Two joints of a heavy robot arm end their travel against a fixed steel pin. Design the part that softens the blow between the pin and the iron lug or flank that strikes it from the side.

- The pin is 36 mm thick and stands 36 mm out of a flat face. On top of that it has a head 44 mm across and 4 mm thick.
- The pin is pressed in and stays. The part must go on and come off over the head, by hand.
- At the shoulder joint, the lug comes no nearer to the pin's axis than 32.5 mm at either end of working travel. It must not touch before then.
- The drive can push with 48 kN. The pin carries that; the part may be squashed flat and renewed.
- Oil mist, dust, 5 to 40 °C.
- Need: 2,000 a year.

Only something that stretches can pass a 44 mm head and then hold on a 36 mm pin: 22% in the bore. That points to rubber. NBR stands the oil mist.

The part is a plain sleeve, 36 mm high, so it fills the pin from face to head and the head keeps it on. Being round, it meets the lug alike from both sides and needs no setting.

The outside is 55 mm at the top and about 56.3 mm at the foot. At about 28 mm radius it stays at least 4 mm clear of the lug within the working travel. The wall is about 9.5 mm. It cushions a slow touch. Against 48 kN it gives about 5.5 mm; then the lug or flank, which reaches across the pin's head, lands on the head's rim and the steel takes over, with about 4 mm of rubber left under the rim.

It is pressed in a two-part mould. The outside tapers 1° and the bore 0.6°, both wider at the foot, so that sleeve and core part cleanly.

CAD program (CadQuery, mm):

```python
"""Stop buffer."""

import math
import cadquery as cq

BUFFER_D = 56
BUFFER_BORE = 36
BUFFER_HIGH = 36


def boss(d, height, angle=0):
    """A round pad or bore, d across at its far end; with an angle it is wider at its plane."""
    slope = math.tan(math.radians(angle))
    return (
        cq.Workplane("XZ")
        .polyline([(0, 0), (d / 2 + height * slope, 0), (d / 2, height), (0, height)])
        .close()
        .revolve(360, (0, 0), (0, 1))
    )


def make_stop_buffer():  # a new one is stretched over the pin's head
    buffer = boss(BUFFER_D - 1, BUFFER_HIGH, angle=1)
    return buffer.cut(boss(BUFFER_BORE, BUFFER_HIGH, angle=0.6))


result = make_stop_buffer()
```
